A service robot's four-position main switch stands behind a locked side door. This part holds it up from the steel floor.

Datum: the point on the floor below the knob's axis, in the plane where the switch's front plate seats.
- Knob axis: horizontal, 72 mm above the floor, facing outward.
- Switch front: 64 × 64 mm, 6 mm thick, on the outer side. The 58 mm square body sits on the inner side and reaches about 63 mm inward.
- Four M4 screws on a 48 mm square join front and body through this part; an 8 mm spindle passes between them.
- The floor has two M4 threads, 24 mm inward of the datum and 18 mm to each side.
- Load: a hand pushes or pulls the knob with 50 N.
- Dry, indoors, out of sight.
- 20 a year.

The switch needs an upright face and the floor a flat one, so an angle with one fold does the job. I cut it by laser from 3 mm 5052 aluminium. It is tumbled and left bare, because nobody sees it.

The upright is 72 mm wide and 108 mm high, which leaves 4 mm round the switch's front at the sides and top. A 50 N push at 72 mm gives 3.6 N m at the fold. On 72 × 3 mm that is 33 MPa, far below the sheet's yield of about 190 MPa.

The foot runs 36 mm inward, under the switch body, so it takes no floor outside. Its two 4.5 mm holes lie 12 mm from the end. A push inward tips the plate about that end and pulls each screw with 50 × 72 / 12 / 2 = 150 N, which M4 carries easily. The spindle hole is 12 mm, so the knob cannot rub. The top corners are rounded to 6 mm for the hands that wire the switch.

CAD program (CadQuery, mm):

```python
"""Switch plate."""

import cadquery as cq

CLEAR = {3: 3.4, 4: 4.5, 5: 5.5, 6: 6.6, 8: 9}  # clearance holes
AXLE_Z = 76
BRACKET_TOP = 44
PACKER_T = 20
FLOOR_T, FLOOR_Z = 3, AXLE_Z + BRACKET_TOP + PACKER_T
FLOOR_TOP = FLOOR_Z + FLOOR_T
SWITCH_Z, SWITCH_PLATE_W, SWITCH_PLATE_T, SWITCH_FOOT = 215, 72, 3, 36
SWITCH_D, SWITCH_HOLES = 12, [(x, y) for x in (-24, 24) for y in (-24, 24)]  # cam switch with a 64 x 64 front
SIDES = (-1, 1)  # rear, front

SWITCH_PLATE_SCREWS = [(side * 18, SWITCH_FOOT - 12) for side in SIDES]
MAIN_SWITCH = cq.Workplane("XZ", origin=(0, 0, SWITCH_Z - FLOOR_TOP))

height = SWITCH_Z - FLOOR_TOP + SWITCH_PLATE_W / 2
bend = 2 * SWITCH_PLATE_T

plate = (
    cq.Workplane("YZ")
    .moveTo(0, height)
    .lineTo(0, bend)
    .tangentArcPoint((bend, 0), relative=False)
    .lineTo(SWITCH_FOOT, 0)
    .lineTo(SWITCH_FOOT, SWITCH_PLATE_T)
    .lineTo(bend, SWITCH_PLATE_T)
    .tangentArcPoint((SWITCH_PLATE_T, bend), relative=False)
    .lineTo(SWITCH_PLATE_T, height)
    .close()
    .extrude(SWITCH_PLATE_W / 2, both=True)
    .edges("|Y and >Z")
    .fillet(6)
)
plate = plate.copyWorkplane(MAIN_SWITCH).pushPoints([(0, 0)]).hole(SWITCH_D, 6)
plate = plate.copyWorkplane(MAIN_SWITCH).pushPoints(SWITCH_HOLES).hole(CLEAR[4], 6)
plate = (
    plate.copyWorkplane(cq.Workplane("XY", origin=(0, 0, SWITCH_PLATE_T)))
    .pushPoints(SWITCH_PLATE_SCREWS)
    .hole(CLEAR[4], 6)
)

result = plate
```
